Insulator that leads one 10 kV phase through the earthed steel cover of an oil-filled transformer.

- Datum: its seat, on a gasket 4 mm above the cover. The cover is 6 mm thick, with a hole of 74 mm.
- Four M10 studs on a 123 mm circle end 41 mm above the seat. Two half rings, bore 80 mm and 6 mm thick, press down 22 mm above the seat and go in from the sides.
- An M12 stem runs through. Its collar, 44 mm across, bears upward 85 mm below the seat, with two 7 mm pegs, 5 mm high, 16 mm either side of the axis. A 40 mm seal presses on top, 260 mm above the seat.
- Oil must rise round the stem to the top. It enters through a slot in the collar's upper face, 3 mm wide and 2 mm deep.
- 5.8 A; 75 kV impulse. To earth: 120 mm through air, 240 mm along the outer surface, 20 mm in oil.
- Phases stand 215 mm apart.
- Outdoors, −45 to +40 °C; oil to 100 °C.
- 900 a year.

Porcelain insulates in both oil and weather, and a round body can be turned before glazing and firing, without a mould. Both ends are ground, because one carries a seal and the other the stem's collar.

- **Tail:** 70 mm across, so it passes the 74 mm hole with 2 mm all round. It tapers to 54 mm. The live collar hangs 75 mm below the cover, against the 20 mm asked.
- **Flange:** 104 mm across and 22 mm high. It fits between the studs with 4.5 mm to spare and gives the half rings a shoulder.
- **Sheds:** three, 124 mm across, on a 76 mm core. They bring the surface path to more than 300 mm. The lowest starts 62 mm above the seat, 21 mm over the stud ends, so rings and nuts go in beneath it.
- **Bore:** 16 mm leaves a 2 mm oil gap round the stem. The top 15 mm narrow to 13 mm and centre it.
- **Peg holes:** two of 8 mm, which stop the stem turning when its nuts are tightened.

The part in FreeCAD (millimetres):

```python
"""HV bushing."""

import FreeCAD as App
import Part
from FreeCAD import Vector
import math

SIDES = (-1, 1)
SHOULDER_H = 22
STEM_GUIDE = (13, 15)
STEM_PEGS = [(s * 16, 0) for s in SIDES]
PEG_H = 5
PEG_HOLE = 8
HV_BUSHING = (-85, 260)
HV_SHEDS = 3


def turned(points, rounded, radius=2.5):
    """Revolves (r, z) points about z; the run of rounded points follows them and has its corners blended."""
    edges = Part.makePolygon([Vector(r, 0, z) for r, z in points]).Edges
    run = [Vector(r, 0, z) for r, z in (points[-1], *rounded, points[0])]
    start = run[0]
    for before, corner, after in zip(run, run[1:], run[2:]):
        u = (before - corner).normalize()
        v = (after - corner).normalize()
        half = u.getAngle(v) / 2
        setback = radius / math.tan(half)
        p1 = corner + u * setback
        p2 = corner + v * setback
        middle = corner + (u + v).normalize() * (radius / math.sin(half) - radius)
        edges.append(Part.LineSegment(start, p1).toShape())
        edges.append(Part.Arc(p1, middle, p2).toShape())
        start = p2
    edges.append(Part.LineSegment(start, run[-1]).toShape())
    return Part.Face(Part.Wire(edges)).revolve(Vector(0, 0, 0), Vector(0, 0, 1), 360)


def sheds(core, rim, first, pitch, count):
    return [p for k in range(count) for z in [first + k * pitch] for p in ((core, z + 2), (rim, z), (rim, z + 7), (core, z + 0.7 * pitch))]


def bushing_blank(ends, count):
    """Bushing 24/250: the tail passes a hole of 74, and a ring bears on the shoulder."""
    (tail, top), (guide, guide_l) = ends, STEM_GUIDE
    pitch = (top - 70) / count
    return turned([(38, SHOULDER_H), (52, SHOULDER_H), (52, 0), (35, 0), (35, -30), (27, tail), (8, tail), (8, top - guide_l - 5), (guide / 2, top - guide_l), (guide / 2, top)],
                  [(32, top), *sheds(38, 62, 62, pitch, count)[::-1]])


def pegged(porcelain, tail):
    floor = tail + PEG_H + 1
    for x, y in STEM_PEGS:
        hole = Part.makeCylinder(PEG_HOLE / 2, floor - tail, Vector(x, y, tail))
        tip = Part.makeCone(PEG_HOLE / 2, 0, 0.3 * PEG_HOLE, Vector(x, y, floor))
        porcelain = porcelain.cut(hole.fuse(tip))
    return porcelain


ends = HV_BUSHING
count = HV_SHEDS

result = pegged(bushing_blank(ends, count), ends[0])
Part.show(result)
```
